- Guides one of two parallel rods on which the end of a track lever slides in and out to tension the belt.
- Rod: stainless steel, 15.92 diameter.
- Seat: a 20 mm hole in an aluminium lever 30 thick, 67 deep. Datum is the lever's end face.
- Drawn right in, the sliding carrier comes to rest 2 mm before that face and must not strike the aluminium.
- Side load: 350 N a rod, acting up to 68 mm beyond the stop. The rod's inner end then lies 36 mm behind the lever's end face.
- Motion: 30 mm, only when the belt is adjusted; otherwise it stands under load for months.
- Mud and water, no regular greasing.
- 40 a year.

A rod that seldom moves must still slide when it is wet and dirty. Phosphor bronze doesn't rust to stainless steel and spares the softer lever. Where water gets between them, though, it makes the aluminium corrode, so the bush must be pressed in with sealant round its body and under its flange.

The load acts far outside the bush, so length counts. The bore is 50 mm long, three times the diameter. Fully out, the rod still fills 38 mm of it, and the pressure at the mouth is 350 / (38 × 16) × (1 + 6 × 87 / 38) = 8.5 MPa, which bronze bears easily.

The body is 20.03 in diameter, a press fit in the 20 mm hole, and 48 long. The bore is 16, and the 0.08 of play allows for closing a little under the press.

A flange, 26 across and 2 thick, fits the lever's 30 mm end. It stops the bush at the right depth and is the face that the carrier meets. It is turned in one setting from bar.

CAD program (build123d, mm):

```python
"""Guide bush. z is counted from the lever's pivot outward; the lever's end face, the datum, lies at z = 510."""

from math import atan2, cos, degrees, dist, radians, sin, tan
from build123d import *

def polar(radius, angle, centre=(0, 0)):
    return centre[0] + radius * cos(radians(angle)), centre[1] + radius * sin(radians(angle))


def heading(start, end):
    return degrees(atan2(end[1] - start[1], end[0] - start[0]))


PRESS = 0.03
LEAD_IN = 0.5
LEVER_LENGTH = 562
TIP_FOOT = 38
TIP_TRAVEL = (-12, 18)
GUIDE_D = 16
GUIDE_BUSH = (20, 48, 2)


def closed(arcs):
    """A sketch through arcs (start, middle, end), joined by straight lines."""
    with BuildSketch(mode=Mode.PRIVATE) as sketch:
        with BuildLine():
            for (start, middle, end), following in zip(arcs, arcs[1:] + arcs[:1]):
                if dist(start, end) > 1e-6:
                    ThreePointArc(start, middle, end)
                if dist(end, following[0]) > 1e-6:
                    Line(end, following[0])
        make_face()
    return sketch.sketch


def outline(*corners):
    """A sketch through corners (x, y) or (x, y, radius)."""
    points, arcs = [Vector(*c[:2]) for c in corners], []
    for k, here in enumerate(points):
        radius = corners[k][2] if len(corners[k]) > 2 else 0
        back, on = (points[k - 1] - here).normalized(), (points[(k + 1) % len(points)] - here).normalized()
        arc = [here] * 3
        if radius:
            half = radians(back.get_angle(on)) / 2
            arc = [here + back * (radius / tan(half)), here + (back + on).normalized() * (radius / sin(half) - radius), here + on * (radius / tan(half))]
        arcs.append([(p.X, p.Y) for p in arc])
    return closed(arcs)


def spun(*profile, mode=Mode.ADD):
    """Revolves corners (radius, z) about z."""
    revolve(Plane.XZ * outline(*profile), Axis.Z, mode=mode)


def turned(start, *steps, bores=((0, None),)):
    """A turned body from z = start: steps and bores are (diameter, up to z). Free corners get a lead-in."""
    end, corners = steps[-1][1], []
    for run, order in ((steps, 1), (bores, -1)):
        levels = [start, *[z for _, z in run[:-1]], end]
        corners += [(d / 2, z) for (d, _), a, b in zip(run, levels, levels[1:]) for z in (a, b)][::order]
    profile = []
    for k, here in enumerate(corners):
        before, after = corners[k - 1], corners[(k + 1) % len(corners)]
        convex = (heading(here, after) - heading(before, here)) % 360 < 180
        groove = min(dist(corners[k - 2], before), dist(after, corners[(k + 2) % len(corners)])) < 2 and start < here[1] < end
        if convex and here[0] and not groove and min(dist(before, here), dist(here, after)) >= 1.5:
            profile += [polar(LEAD_IN, heading(here, before), here), polar(LEAD_IN, heading(here, after), here)]
        else:
            profile.append(here)
    spun(*profile)


TIP_FACE = LEVER_LENGTH - TIP_FOOT
LEVER_END = TIP_FACE + TIP_TRAVEL[0] - GUIDE_BUSH[2]  # drawn right in, the carrier meets the bushes' flanges

with BuildPart() as bush:
    turned(LEVER_END - GUIDE_BUSH[1], (GUIDE_BUSH[0] + PRESS, LEVER_END), (26, LEVER_END + GUIDE_BUSH[2]), bores=[(GUIDE_D, None)])

result = bush.part
```
